A panning underwater camera head turns about a fixed upper pivot, which also anchors the gear that its motor walks round. From the floor of a 28 mm seat in the fork, 7.5 mm deep and drilled for two M3 screws 8.5 mm either side of the axis, the head's parts follow inward: a 12 mm shaft seal from 5.4 to 9.4 mm, a 10 × 19 × 5 mm bearing from 9.5 to 14.5, a gear with a slipping clutch ring for an 8 mm shaft up to 18.2, its 0.8 mm circlip, and at 20.8 an angle sensor that reads a 4 × 2.5 mm disc magnet on the axis. The pivot takes 75 N sideways and 1.0 N m when the clutch slips, in sewage at 4.9 bar; the yearly need is 120.

The seal decides the material. Its lip needs a smooth, rust-free track in sewage, so the pivot is turned from stainless 316 and the 12 mm track is plunge-ground, which leaves no spiral to pump water. At about 200 HB this steel is soft for a seal's track, where 45 HRC is usual, and grit will groove it in time, slowly as the head pans. Look at the track at each change of seal, and renew the pivot once a fingernail catches in it.

Every step is smaller than the one before: 12 mm for the seal, 10 for the bearing, 8 for the clutch ring. All parts can thus be slid on from the tip and locked by one circlip in a 7.6 mm groove. A short taper before the track leads the seal's lip on.

The flange is 27.94 mm across, so the seat centres it. It is 4.7 mm thick and tapped through for two M3. The clutch's 1.0 N m puts 59 N on each screw, 17 mm apart.

A pocket 4.1 mm wide and 2.5 mm deep in the tip holds the magnet flush, 0.9 mm from the sensor. As the pivot stands still, the sensor reads the head's true angle even after a slip.

The model, in FreeCAD:

```python
"""Upper trunnion. z runs outward along the pan axis from the head's middle: the tip is at 18.6, the seat's floor at 38.5."""

import FreeCAD as App
import Part
from FreeCAD import Vector

PAN_SEAT_R = 4
TRUNNION_SCREWS = [(0, 8.5), (0, -8.5)]
TRUNNION_FLANGE, TRUNNION_SEAT, TRUNNION_R, TRUNNION_TIP = 33.8, 38.5, 5.99, 18.6
PAN_BEARINGS = (24, 20.8)
PAN_CLIP_AT = 20.2


def turned(*profile):
    """A profile of (radius, z) turned about z."""
    points = [Vector(r, 0, z) for r, z in profile]
    face = Part.Face(Part.makePolygon(points + points[:1]))
    return face.revolve(Vector(0, 0, 0), Vector(0, 0, 1), 360)


tip, bearing, r, clip = TRUNNION_TIP, PAN_BEARINGS[0], PAN_SEAT_R, PAN_CLIP_AT
part = turned((0, tip + 2.5), (2.05, tip + 2.5), (2.05, tip), (r - 0.2, tip), (r, tip + 0.2), (r, clip - 0.9), (r - 0.2, clip - 0.9), (r - 0.2, clip), (r, clip),  # DIN 471 groove
              (r, bearing), (4.99, bearing), (4.99, bearing + 5.05), (5.7, bearing + 5.05), (TRUNNION_R, bearing + 5.8), (TRUNNION_R, TRUNNION_FLANGE),
              (13.97, TRUNNION_FLANGE), (13.97, TRUNNION_SEAT - 0.6), (13.4, TRUNNION_SEAT), (0, TRUNNION_SEAT))
for x, y in TRUNNION_SCREWS:
    part = part.cut(Part.makeCylinder(3 / 2, TRUNNION_SEAT - TRUNNION_FLANGE + 2, Vector(x, y, TRUNNION_FLANGE - 1)))

result = part
Part.show(result)
```
